Tufts are blown down a pipe on a travelling chassis into a floor duct, through a slot along the duct's top. Please design what closes the slot around the pipe's foot.

Datum: the pipe's axis, and the top of the duct.
- Pipe: 254 outside, 248 bore. It ends 5 above the duct, and your part hangs from its end.
- Slot: 260 wide. The duct's top is flat to 225 each side of the axis.
- Before and behind, the slot is closed by 1 mm belts, 320 wide. Each turns up round a 50 mm roller, whose axis is 235 from the pipe's axis and 26 above the duct.

The part travels with the chassis and must touch neither duct nor belts. It carries no load but a slight air pressure. Cotton must find no ledge to hang on. 150 a year.

A flat plate is enough: it only has to cover the slot at a small running gap. I cut it by laser from 3 mm S235, which welds to the pipe. With 5 mm below the pipe's end, the plate leaves 2 mm over the duct.

It is 320 wide, like the belts, so it laps the slot by 30 on each side. It is 436 long and ends 218 from the axis. There its upper edge stays about 1 mm from the belt where this curls up round the roller; much longer and it would rub.

The hole is 248, the pipe's own bore, so the tufts meet no step. The pipe stands on the rim around it and is welded from outside. The corners have a 10 mm radius.

CAD program (CadQuery, mm):

```python
"""Inlet shoe. The origin lies on the pipe's axis at the plate's underside, 2 above the duct's top; y runs along the duct and z up."""

import cadquery as cq

SHEET = 3
PIPE_D, PIPE_WALL = 254, 3  # tuft pipes inside the machine
BELT_X = 160
INLET_SHOE_Y = 218

result = (
    cq.Workplane("XY")
    .rect(2 * BELT_X, 2 * INLET_SHOE_Y)
    .extrude(SHEET)
    .edges("|Z")
    .fillet(10)
    .faces("<Z")
    .workplane(origin=(0, 0, 0))
    .hole(PIPE_D - 2 * PIPE_WALL)
)
```
